The front hatch needs a fixed seat inside the fuselage's skins. Take the hatch plane as datum, with x forward from the hatch's rear edge; the hatch is 446 mm long.

Batteries forming a block 190 × 152 mm, centred at x = 142, and a camera plate 80 × 194 mm, centred at x = 290, must pass through. The hatch is held at its rear by two M4 screws at x = 22, y = ±76, into T-nuts that need 5.6 mm holes. At its front, 8 mm magnets in the hatch lie at x = 414, y = ±14 and ±40, with their faces 1.5 mm above the hatch plane, and want partners here, 4 mm high. Air suction on those four is 12 N, and a pair holds 17 N. A foam seal 6 mm wide, 4.5 mm thick and squeezed to 3 mm, must run round the opening to keep rain out.

Crews open it at every battery change. We build 60 a year.

A flat ring does all of this, so I laser-cut it from 3 mm birch plywood. The outer edge takes the fuselage's inside shape at the hatch plane and is bonded there. It runs 10 mm past both ends of the hatch, which gives it a lap under the fixed skin. The skin leans outward below the hatch plane, so the square-cut edge touches it only at the top; thickened epoxy must fill the wedge beneath, which is 2 to 5 mm wide at the sill's underside.

The opening is 358 mm long, from x = 42 to 400, and its sides stay 14 mm inside the skin. That leaves 6 mm for the seal and 8 mm outside it, and still lets the 194 mm camera plate through.

The ends are wider because they carry the fastenings. The rear has two 5.6 mm holes for the T-nuts. The front has four 8.3 mm holes, in which the magnets are glued 1.5 mm proud, so that they touch their partners; four pairs then hold 68 N. Against them stand 12 N of suction and the push of the squeezed seal, of which about 3,200 mm² bears on the magnets. The foam must therefore push back with no more than 10 kPa at 3 mm: that is 32 N, and 44 N in all. The magnet holes stay nearly 4 mm clear of the seal.

The model, in CadQuery:

```python
"""Hatch sill. Its underside is z = 0; its top, z = 3, is the hatch plane. With fixed = False: the frame in the front hatch, above the seal."""

import math
import cadquery as cq

BOND = 0.15
PLY = 3
T_NUT_D = 5.6
FUSELAGE = ((-600, 45, 426, 466, 508, 2.1, 2.2), (-560, 53, 412, 465, 513, 2.2, 2.3), (-400, 94, 349, 465, 535, 2.6, 2.5),
            (-200, 140, 305, 472, 541, 3.4, 2.6), (0, 165, 297, 475, 552, 3.5, 2.6), (200, 173, 295, 472, 563, 3.5, 2.6),
            (400, 168, 290, 450, 559, 3.3, 2.6), (550, 152, 290, 426, 543, 2.9, 2.6), (680, 118, 307, 405, 503, 2.6, 2.6),
            (770, 68, 340, 389, 449, 2.4, 2.5), (810, 27, 364, 382, 409, 2.2, 2.3), (822, 7, 374, 380, 387, 2.0, 2.0))
SHELL_WALL, CHINE_CREASE, RIM_DRAFT = 1.5, 0.14, 0.04
HATCH_AT = (298, 0, 520)
HATCH_SLOPE = 9
HATCH_LENGTH = 446
SILL_WIDTH = 14
GASKET_GAP = 3
HATCH_WINDOW = (42, 400)
LATCHES = ((22, 76), (22, -76))
LATCH_POST_D = 10
MAGNET_D = 8
HATCH_MAGNETS = ((414, 14), (414, -14), (414, 40), (414, -40))


def between(pairs, at):
    """The value at a place on a list of (place, value) pairs with rising places."""
    k = min(max(sum(p <= at for p, _ in pairs), 1), len(pairs) - 1)
    (a, u), (b, v) = pairs[k - 1], pairs[k]
    return u + (v - u) * (at - a) / (b - a)


def faired(rows, x):
    """The row at x and its slopes, on curves that pass through the rows without overshoot."""
    rates = [[(v - u) / (b[0] - a[0]) for u, v in zip(a, b)] for a, b in zip(rows, rows[1:])]
    slopes = [rates[0], *([2 * p * q / (p + q) if p * q > 0 else 0 for p, q in zip(a, b)] for a, b in zip(rates, rates[1:])), rates[-1]]
    k = min(max(sum(r[0] <= x for r in rows), 1), len(rows) - 1) - 1
    h = rows[k + 1][0] - rows[k][0]
    t = (x - rows[k][0]) / h
    ends = list(zip(rows[k], rows[k + 1], slopes[k], slopes[k + 1]))
    row = [(1 + 2 * t) * (1 - t) ** 2 * a + t * (1 - t) ** 2 * h * p + t * t * (3 - 2 * t) * b + t * t * (t - 1) * h * q for a, b, p, q in ends]
    rate = [6 * t * (1 - t) * (b - a) / h + (1 - t) * (1 - 3 * t) * p + t * (3 * t - 2) * q for a, b, p, q in ends]
    return row, rate


def row_at(rows, x, inset=0.0):
    """A streamlined body's section at x; inset moves it inward."""
    row, rate = faired(rows, x)
    for i, way in ((1, -1), (2, 1), (4, -1)):
        row[i] += way * inset * math.hypot(1, rate[i])
    return row


def quarter(row, upper, t, crease):
    """(y, z) on a section, from the chine (t = 0) to the top or the keel (t = 1)."""
    _, half, keel, chine, top, below, above = row
    high, n = (top - chine, above) if upper else (keel - chine, below)
    c, s = abs(math.cos(t * math.pi / 2)), abs(math.sin(t * math.pi / 2))
    c, s = (v * (c ** n + s ** n) ** (-1 / n) for v in (c, s))
    return c * (half - crease * abs(high) * s), chine + s * (high - math.copysign(RIM_DRAFT * half * c, high))


def breadth(x, z, inset=0.0):
    """Half the fuselage's width at x, z."""
    row = row_at(FUSELAGE, x, inset)
    outline = [quarter(row, k > 0, abs(k) / 80, CHINE_CREASE) for k in range(-80, 81)]
    return between([(b, a) for a, b in outline], z)


HATCH = cq.Location(cq.Vector(*HATCH_AT), cq.Vector(0, 1, 0), HATCH_SLOPE)


def spot(place, *point):
    return (place * cq.Location(cq.Vector(*point))).toTuple()[0]


def deck_plan(place, x0, x1, z, margin=0.0):
    """The fuselage's inside in plan, at height z above a hatch's plane, narrower by margin."""
    xs = [x0 + (x1 - x0) * (1 - (1 - k / 12) ** 1.5) for k in range(13)]
    half = [breadth(*spot(place, x, 0, z)[::2], SHELL_WALL + BOND) - margin for x in xs]
    left, right = ([(x, side * y) for x, y in zip(xs, half)] for side in (1, -1))
    return (
        cq.Workplane("XY")
        .spline(left)
        .lineTo(*right[-1])
        .spline(right[-2::-1], includeCurrent=True)
        .close()
    )


fixed = True

plan = deck_plan(HATCH, -10, HATCH_LENGTH + 10, 0, -BOND / 2) if fixed else deck_plan(HATCH, 12, HATCH_LENGTH - 21, GASKET_GAP + PLY, BOND / 3)
rim = (
    plan.extrude(PLY)
    .cut(deck_plan(HATCH, *HATCH_WINDOW, 0, SILL_WIDTH).extrude(PLY))
)
latch_holes = (
    cq.Workplane("XY")
    .pushPoints(LATCHES)
    .circle((T_NUT_D if fixed else LATCH_POST_D + 2 * BOND) / 2)
    .extrude(PLY)
)
magnet_holes = cq.Workplane("XY").pushPoints(HATCH_MAGNETS).circle(MAGNET_D / 2 + BOND).extrude(PLY)

result = rim.cut(latch_holes).cut(magnet_holes)
```
